Design the piston of a double-acting oval air cylinder, bore 96 x 35 mm, working at up to 6 bar: 1,858 N of push and 1,738 N of pull.

- Stroke 40 mm between two pads whose faces are 57 mm apart. Each pad touches the piston between 18 and 28 mm diameter, and its 18 mm hole is 4 mm deep.
- The piston rod is 16 mm with a flat end. An M8 x 20 screw, head 13 x 8 mm, enters it from the other side, and the rod needs at least 12 mm of thread.
- A 9 x 1.5 mm O-ring stops leakage along the screw.
- One two-way seal works in a groove 3.8 mm deep from the bore and 6 mm long.
- A guide strip, 4 x 1.5 mm, must keep metal off the bore.
- 1,200 a year.

The stops leave 57 − 40 = 17 mm for the piston's length, and everything has to fit into that. It is milled from 6061-T6. Outline, grooves and rod socket come from one set-up, so they run true to each other.

The outline is 95 x 34 mm, 0.5 mm inside the bore all round. The strip's groove is 1.65 mm deep from the bore, so the strip stands 0.35 mm proud of the metal and touches first. The grooves are centred 4.2 and 11.5 mm from the rod side, with 2.2 mm of metal between them.

The rod enters a 16 mm socket, 5 mm deep. Below its floor a 12.4 mm recess, 1.15 mm deep, squeezes the O-ring by 0.35 mm. The screw's seat is 14 mm wide and 6.5 mm deep. That leaves a 5.5 mm web, 4.35 mm at the O-ring's recess, and gives the rod 14.5 mm of thread. The head stands 1.5 mm proud, inside the pad's hole.

The part in build123d (millimetres):

```python
"""Piston."""

from build123d import *

DOWN = (Align.CENTER, Align.CENTER, Align.MAX)
LEAD = 0.3  # chamfer at the mouth of a hole
EDGE = 0.4  # broken edges
TUBE_W, TUBE_T = 103, 42
TUBE_WALL = 3.5  # the extrusion is cold-drawn over a mandrel to a bore of H11
BORE_W, BORE_T = TUBE_W - 2 * TUBE_WALL, TUBE_T - 2 * TUBE_WALL
GLAND_DEPTH = 1.15
PISTON_L, PISTON_GAP = 17, 0.5
SEAL_Z = 11.5
SEAL_GROOVE_L, SEAL_GROOVE_DEPTH = 6, 3.8  # depth from the bore
BAND_Z = 4.2
BAND_T = 1.5
BAND_GROOVE_L = 4.2
BAND_PLAY = 0.15
PISTON_SOCKET = 5
PISTON_RING_SEAT = 12.4
HEAD_SEAT_D, HEAD_SEAT_DEPTH, M8_HOLE = 14, 6.5, 8.5  # the screw is tightened to 12 N m
PISTON_ROD_D = 16


def turned(*outline):
    """A solid of revolution about z from its half section (r, z)."""
    with BuildPart() as solid:
        with BuildSketch(Plane.XZ):
            Polygon(*outline, align=None)
        revolve(axis=Axis.Z)
    return solid.part


def bore(d, depth, lead=LEAD, far_lead=0):
    """The room of a flat-bottomed or through hole with its lead-in, from z = 0 down."""
    r = d / 2
    far = [(r, far_lead - depth), (r + far_lead, -depth)] if far_lead else [(r, -depth)]
    return turned((0, 0), (r + lead, 0), (r, -lead), *far, (0, -depth))


def top(z):
    return Plane.XY.offset(z)


def underside(z):
    """Looks down, so its y runs toward -Y."""
    return Plane(origin=(0, 0, z), x_dir=(1, 0, 0), z_dir=(0, 0, -1))


PISTON_GROOVES = [(SEAL_Z, SEAL_GROOVE_L, SEAL_GROOVE_DEPTH), (BAND_Z, BAND_GROOVE_L, BAND_T + BAND_PLAY)]

with BuildPart() as piston:
    with BuildSketch():
        SlotOverall(BORE_W - 2 * PISTON_GAP, BORE_T - 2 * PISTON_GAP)
    extrude(amount=PISTON_L)
    chamfer(piston.faces().filter_by(Plane.XY).edges(), EDGE)
    for z, length, depth in PISTON_GROOVES:
        with BuildSketch(top(z)):
            SlotOverall(BORE_W, BORE_T)
            SlotOverall(BORE_W - 2 * depth, BORE_T - 2 * depth, mode=Mode.SUBTRACT)
        extrude(amount=length / 2, both=True, mode=Mode.SUBTRACT)
    with Locations(underside(0)):
        add(bore(PISTON_ROD_D, PISTON_SOCKET), mode=Mode.SUBTRACT)
        Cylinder(PISTON_RING_SEAT / 2, PISTON_SOCKET + GLAND_DEPTH, align=DOWN, mode=Mode.SUBTRACT)
    with Locations(top(PISTON_L)):
        Hole(M8_HOLE / 2)
        add(bore(HEAD_SEAT_D, HEAD_SEAT_DEPTH), mode=Mode.SUBTRACT)

result = piston.part
```
